This pin carries a rope sheave inside a telescopic mast tube. Once the next tube is in, only the outside of this one can be reached with a tool. Until then a tool also reaches the sheave through the tube's open end, 54 mm from the pin's axis.

Distances are from the tube's inner wall:
- the wall is 5 mm thick, with a 6.6 mm hole countersunk from outside;
- a loose spacer, 18 mm across, fills the first 1.6 mm;
- the sheave is 8 mm wide and runs on a plain bush of 12.02 mm bore, lined with PTFE; it must turn freely, yet not wander sideways;
- the next tube slides past at 12 mm, and may come 0.5 mm nearer;
- the rope's pull acts at 6.5 mm: 1,300 N when lifting, 3,800 N at the drive's peak.

The bush gets no grease. The product uses four, so 320 are needed each year.

Since a tool later reaches only the outside, the pin is tapped M6 right through, and a countersunk screw draws it and the spacer against the wall.

With a plain round head, nothing would keep the pin from turning with that screw, as its journal sits in a slippery bush. The head therefore has two flats 15 mm across, which still cover the 14 mm bush. A flat spanner 1 mm thick, let in at the tube's open end before the next tube goes in, holds the pin while the screw is tightened.

The journal is 11.96 mm in diameter and 8.2 mm long, so the sheave keeps 0.2 mm of end float when the screw is tight. A head 17 mm across holds the sheave on. It is only 1.2 mm thick and ends 11 mm from the wall, which leaves 0.5 mm to the next tube at its nearest.

The pull acts 4.9 mm from the pin's clamped end. At the peak that is 3,800 × 4.9 = 18.6 N m, and it takes at least 3.3 kN in the screw to stop the pin tipping on its end face. That does not stop it sliding: at a friction of 0.15 the peak would need 3,800 / 0.15 = 25 kN, more than an M6 screw can give. The screw itself therefore bears the pull, with up to 3,800 / 17.9 = 212 N/mm² of shear at its thread root, and must be of class 10.9 to leave room for its tension and bending.

Stainless 303 turns and taps well, and its bare surface runs on the dry bush with no plating to change the fit. A 0.4 mm chamfer leads it in.

The model, in CadQuery:

```python
"""Sheave pin. Tapped M6: a screw from outside draws it and the spacer against the tube's wall.
z = 0 is the underside of the head, 9.8 mm from the tube's inner wall; +z points away from that wall."""

import cadquery as cq

SHEAVE_BUSH = (12, 14, 8)
SHEAVE_W = SHEAVE_BUSH[2]
SHEAVE_FLOAT = 0.1
JOURNAL_R, SHEAVE_PIN_L = SHEAVE_BUSH[0] / 2 - 0.02, SHEAVE_W + 2 * SHEAVE_FLOAT
SHEAVE_PIN = [(3, 1.2), (3, -SHEAVE_PIN_L), (JOURNAL_R - 0.4, -SHEAVE_PIN_L), (JOURNAL_R, 0.4 - SHEAVE_PIN_L), (JOURNAL_R, 0), (8.5, 0), (8.5, 1.2)]
HEAD_FLATS = 15  # a spanner 1 mm thick holds the pin here while its screw is tightened

result = (
    cq.Workplane("XZ")
    .polyline(SHEAVE_PIN)
    .close()
    .revolve(360, (0, 0, 0), (0, 1, 0))
    .intersect(cq.Workplane("XY").box(20, HEAD_FLATS, 20))  # cuts only the head; the journal is narrower
)
```
